At this housing a robot's wrist bends, and mitre gears inside it turn the drive through a right angle. From the point where the forearm axis and the bending axis cross:
the forearm's 140 mm flange lies 80 mm back, with eight M6 screws on 128 mm and a 6 mm dowel on 96 mm, and a bearing cartridge of 62 mm diameter, with a 70 × 3.7 mm flange that ends 0.3 mm short of that face, reaches in to 39 mm. To one side, at 82.5 mm, sits a reducer with a 90 mm body, 27.5 mm deep, and twelve M4 screws on 102 mm; to the other, at 56 mm, a round cap with an 80 mm spigot and four M4 screws on 90 mm. Peak torques are 137 N m in bending and 304 N m about the forearm. The gears, a pair 59 mm across and a pair of 29 mm whose cross shaft runs in a bearing in the cap, need shimming and run in grease; 300 a year.

Two bores at right angles and a grease room make a casting the natural choice, and its weight hangs at the end of the arm. So I sand-cast it in A356-T6 round one core.

The body is round about the bending axis and runs out into the 140 mm neck. Its inside is up to 132 mm across, which leaves walls of about 8 mm and room for both pairs of gears. The 80 mm cap opening lets the core out, and later gives access to the gears for shimming.

A thick boss inside the neck carries the cartridge in a 62 mm bore, 28 mm long, behind the 70 mm counterbore. The reducer's bore has a 2.1 mm chamfer at its mouth, where an O-ring lies.

Two grease ports, above and below the neck, let new grease push the old out. A slot in the rim round the reducer's seat marks the zero of the bending axis.

The part in build123d (millimetres):

```python
"""Knuckle."""

import math
from bisect import bisect
from functools import cache
from itertools import accumulate
from typing import NamedTuple
from build123d import *

DRAFT = 1.5  # degrees, for a disc that is given none; all those below have their own
STOCK = 3  # on the casting's machined faces; the cap's face has 2
FIT = 0.04
LEAD = 0.5  # lead-in of bores, spigots and shaft ends
PITCH = {3: 0.5, 4: 0.7, 5: 0.8, 6: 1, 8: 1.25, 10: 1.5, 12: 1.75}
MARK_WIDE, MARK_INTO = 6, 3  # of the zero marks
X, Y, Z = Vector(1, 0, 0), Vector(0, 1, 0), Vector(0, 0, 1)


class Reducer(NamedTuple):
    flange: float
    thick: float
    circle: float
    screws: int
    screw: float
    body: float
    back: float  # the body behind the seat
    front: float  # and before it
    output: float
    face: float  # the output face before the seat
    out_circle: float
    out_screws: int
    out_screw: float
    bore: float
    dowel: tuple  # in the output face: diameter, length, circle
    grease: float = 0  # circle of the grease hole in that face
    hub: tuple = ()  # a hollow input: diameter, end behind the seat, bolt circle, thread, shaft diameter


REDUCER_5 = Reducer(115, 9, 102, 12, 4, 90, 27.5, 17, 76, 21, 57, 12, 4, 29, (4, 12, 57), hub=(42, 33.5, 35.5, 3, 35))  # size 25
CORNER = 2.1


class Holes(NamedTuple):
    """A set of like holes. kind: drill, ream or tap (d is then the thread)."""
    at: list
    way: Vector
    d: float
    depth: float
    kind: str = "drill"
    seat: tuple = ()  # counterbore or spot face: diameter, depth
    sink: float = 0  # countersink diameter
    pitch: float = 0
    beyond: float = 0  # how deep the core hole goes

    @property
    def lead(self):
        return self.pitch or PITCH[self.d]

    @property
    def core(self):
        """Diameter and depth of the tapping hole."""
        return round(self.d - self.lead + 0.001, 1), self.beyond or self.depth + 2 * self.lead


class Bore(NamedTuple):
    """A round seat, from its mouth at `at` down `way`, with a lead-in."""
    at: Vector
    way: Vector
    d: float
    depth: float
    lead: float = LEAD
    over: float = STOCK + 3  # cast metal that may stand before the mouth


class Mark(NamedTuple):
    """A zero mark: a slot in a rim, open along `out`. At an axis's zero one gauge blade enters the slots of both its links."""
    at: Vector
    out: Vector
    way: Vector
    depth: float = 6


def along(at, way=Z, side=None):
    """The place at `at` with its z along `way` and its x toward `side`."""
    return Location(Plane(Vector(at), side or (Y if abs(Vector(way).X) > 0.9 else X), way))


def ring(at, way, circle, count, start=0):
    return [(along(at, way) * Rot(0, 0, start + 360 * k / count) * Pos(circle / 2, 0)).position for k in range(count)]


def tapped(at, way, d, depth, **more):
    return Holes([Vector(p) for p in at], way, d, depth, "tap", **more)


def dowelled(at, way, dowel, play=0):
    """Reamed holes for one half of a dowel: pressed, or with play."""
    return Holes([Vector(p) for p in at], way, dowel[0] + play, dowel[1] / 2 + 1, "ream")


def faced(at, way, d, over=STOCK + 3):
    """A round flat whose floor lies at `at`."""
    return Bore(Vector(at) - way, way, d, 1, 0, over)


def port(at, way, through):
    """A grease port M10 x 1 on its spot face."""
    return tapped([Vector(at) - way], way, 10, 11, pitch=1, seat=(16, 1), beyond=through)


def broken(points):
    """An outline of (diameter, z) or (diameter, z, chamfer) corners as (radius, z) points."""
    flat, out = [Vector(p[0] / 2, p[1]) for p in points], []
    for k, p in enumerate(points):
        sides = (flat[k - 1], flat[(k + 1) % len(flat)]) if len(p) > 2 and p[2] else ()
        out += [flat[k] + (q - flat[k]).normalized() * p[2] for q in sides] or [flat[k]]
    return [(round(v.X, 4), round(v.Y, 4)) for v in out]


def half_section(points):
    return Face(Wire.make_polygon([(r, 0, z) for r, z in broken(points)]))


def round_body(points, at=Location()):
    return at * Solid.revolve(half_section(points), 360, Axis.Z)


def hole_body(h):
    steps = [(h.seat[0], -STOCK - 3), h.seat, (h.d, h.seat[1])] if h.seat else [(h.sink, -1), (h.sink, 0), (h.d, (h.sink - h.d) / 2)] if h.sink else [(h.d, -1)]
    steps += [(h.d, h.depth)] + ([(h.core[0], h.depth), h.core] if h.kind == "tap" else [])
    return round_body([(0, steps[0][1]), *steps, (0, steps[-1][1])])


def bore_body(b):
    mouth = [(b.d + 2 * b.lead, -b.over), (b.d + 2 * b.lead, 0), (b.d, b.lead)] if b.lead else [(b.d, -b.over)]
    return round_body([(0, -b.over), *mouth, (b.d, b.depth), (0, b.depth)], along(b.at, b.way))


def mark_outline(m):
    radius = MARK_WIDE / 2
    return along(m.at - m.way - m.out * MARK_INTO, m.way, m.out) * belt([(radius, 0, radius), (radius + 8, 0, radius)])


def machine(*features):
    """Takes bores, marks and holes off the part that is being built."""
    cutters = [bore_body(f) for f in features if isinstance(f, Bore)]
    cutters += [Solid.extrude(mark_outline(f), f.way * (f.depth + 1)) for f in features if isinstance(f, Mark)]
    cutters += [along(p, f.way) * hole for f in features if isinstance(f, Holes) for hole in [hole_body(f)] for p in f.at]
    if cutters:
        add(cutters, mode=Mode.SUBTRACT)


def belt(circles, inset=0):
    """The face inside a band laid counter-clockwise round circles (x, y, r); it passes outside those of negative r."""
    spots = [(Vector(x, y), r - inset) for x, y, r in circles]
    pairs = list(zip(spots, spots[1:] + spots[:1]))
    turns = [math.atan2((b - a).Y, (b - a).X) - math.acos((r - s) / (b - a).length) for (a, r), (b, s) in pairs]
    pieces, out = [], lambda t: Vector(math.cos(t), math.sin(t))
    for k, ((a, r), (b, s)) in enumerate(pairs):
        sweep = (turns[k] - turns[k - 1]) % math.tau - (math.tau if r < 0 else 0)
        pieces.append(Edge.make_three_point_arc(*(a + out(turns[k - 1] + sweep * f) * r for f in (0, 0.5, 1))))
        pieces.append(Edge.make_line(a + out(turns[k]) * r, b + out(turns[k]) * s))
    return Face(Wire(pieces))


def disc(at, way, d, high, edge=0, draft=DRAFT):
    """A round boss, pad or core that narrows along `way`."""
    with BuildPart() as boss:
        revolve(half_section([(0, 0), (d, 0), (d - 2 * high * math.tan(math.radians(draft)), high), (0, high)]), Axis.Z)
        if edge:
            fillet(boss.edges().filter_by(GeomType.CIRCLE).sort_by(Axis.Z)[-1], edge)
    return along(at, way) * boss.part


def blend(lump, radius):
    """Adds a lump to the part that is being built, with a fillet where they meet."""
    add(lump)
    fillet(edges(Select.NEW), radius)


def section(x, wide, high, n):
    """An oval across x, twice as wide and high as given; n: 2 an ellipse, 3 full. It is its upper and lower half."""
    turns = [k * math.pi / 400 for k in range(401)]
    fine = [Vector(x, wide * math.copysign(abs(math.cos(t)) ** (2 / n), math.cos(t)), high * abs(math.sin(t)) ** (2 / n) * (0 < t < math.pi)) for t in turns]
    run = [0, *accumulate((b - a).length for a, b in zip(fine, fine[1:]))]
    spots = [(bisect(run, s := run[-1] * k / 12) - 1, s) for k in range(1, 12)]
    points = [fine[0], *(fine[i] + (fine[i + 1] - fine[i]) * ((s - run[i]) / (run[i + 1] - run[i])) for i, s in spots), fine[-1]]
    return [Edge.make_spline([Vector(p.X, p.Y, way * p.Z) for p in points], [Z * way * run[-1] / 12, Z * -way * run[-1] / 12], parameters=list(range(13)), scale=False) for way in (1, -1)]


KNUCKLE_NECK = 80  # from the bending axis
NECK_D = 140
NECK_CIRCLE = 128
NECK_PILOT = 70
NECK_DOWEL = (6, 16, 96)
KNUCKLE_ROWS = ((0, 60, 75, 3), (12, 60, 74.6, 3), (36, 61.5, 73, 2.7), (62, 68, 71, 2.2), (KNUCKLE_NECK + STOCK, NECK_D / 2, NECK_D / 2, 2))  # x, half width, half height, fullness
BARREL_R, SEAT_5_Y, CAP_Y = 63, 82.5, -56
CAP_D = 101
CAP_PILOT = 80
CAP_CIRCLE = 90
BEARING_5_X, CARTRIDGE_D = 42, 62
KNUCKLE_PORT_AT = (36, 69)  # x and z of the sunk grease plugs above and below the neck


def bulb(rows):
    """A body that is round about y before x = 0 and runs through oval rows behind it."""
    upper = section(*rows[0])[0]
    with BuildPart() as body:
        revolve(Face(Wire([upper, Edge.make_line(upper @ 1, upper @ 0)])), Axis((0, 0, 0), -Y), 180)
        add(Solid.make_loft([Wire(section(*row)) for row in rows]))
    return body.part


@cache
def knuckle_skin():
    with BuildPart() as body:
        add(bulb(KNUCKLE_ROWS))
        blend(disc((0, 20, 0), Y, 2 * BARREL_R + 3, SEAT_5_Y + STOCK - 20, draft=1.2), 4)
        add(disc((0, -30, 0), -Y, CAP_D + 3, -CAP_Y - 30 + 2, draft=3))
    return body.part


@cache
def knuckle_room():
    near, far = CAP_PILOT - 2 * STOCK, REDUCER_5.body - 2 * STOCK
    with BuildPart() as room:
        add(round_body([(0, CAP_Y - 40), (near, CAP_Y - 40), (near, -42), (104, -42), (132, -18), (132, 18), (104, 44), (far, 52), (far, SEAT_5_Y + 40), (0, SEAT_5_Y + 40)], along((0, 0, 0), Y)))
        add(disc((KNUCKLE_NECK, 0, 0), -X, CARTRIDGE_D + 18, KNUCKLE_NECK - BEARING_5_X - 6, 3, 2), mode=Mode.SUBTRACT)
        add(disc((20, 0, 0), X, CARTRIDGE_D - 2 * STOCK, KNUCKLE_NECK + 20, draft=0))
    return room.part


def cut_beyond(at, way):
    """Faces off all that lies beyond the plane through `at`."""
    split(bisect_by=Plane(at, z_dir=way), keep=Keep.BOTTOM)


def seat_for(spigot):
    """The bore for the spigot of a bought unit, with the play of H7 on h7."""
    return spigot + (2 * FIT if spigot > 100 else FIT)


def cap_seat(at, way):
    return [faced(at, way, CAP_D + 1, 10), Bore(Vector(at), way, CAP_PILOT, 16, 1)], tapped(ring(at, way, CAP_CIRCLE, 4, 45), way, 4, 8)


SEAT_5, NECK = Y * SEAT_5_Y, X * KNUCKLE_NECK
KNUCKLE_CAP_SEATS, KNUCKLE_CAP_THREADS = cap_seat(Y * CAP_Y, Y)
BARREL_SEAT = Bore(SEAT_5, -Y, seat_for(REDUCER_5.body), REDUCER_5.back + 1.5, CORNER)
BARREL_THREADS = tapped(ring(SEAT_5, Y, REDUCER_5.circle, REDUCER_5.screws), -Y, 4, 13)
NECK_STEP = 4
NECK_SEATS = [Bore(NECK, -X, NECK_PILOT, NECK_STEP, 1), Bore(NECK - X * NECK_STEP, -X, CARTRIDGE_D, KNUCKLE_NECK - NECK_STEP - BEARING_5_X, 1, 0.1)]
NECK_THREADS = tapped(ring(NECK, X, NECK_CIRCLE, 8, 22.5), -X, 6, 14.5)
KNUCKLE_DOWEL = dowelled(ring(NECK, X, NECK_DOWEL[2], 1, 180), -X, NECK_DOWEL)
KNUCKLE_PORTS = [port(X * KNUCKLE_PORT_AT[0] + out * KNUCKLE_PORT_AT[1], -out, 20) for out in (Z, -Z)]
KNUCKLE_MARK = Mark(SEAT_5 + X * BARREL_R, X, -Y)

with BuildPart() as knuckle:
    add(knuckle_skin())
    add(knuckle_room(), mode=Mode.SUBTRACT)
    cut_beyond(NECK, X)
    cut_beyond(SEAT_5, Y)
    machine(*KNUCKLE_CAP_SEATS, KNUCKLE_CAP_THREADS, BARREL_SEAT, BARREL_THREADS, *NECK_SEATS, NECK_THREADS, KNUCKLE_DOWEL, *KNUCKLE_PORTS, KNUCKLE_MARK)

result = knuckle.part
```
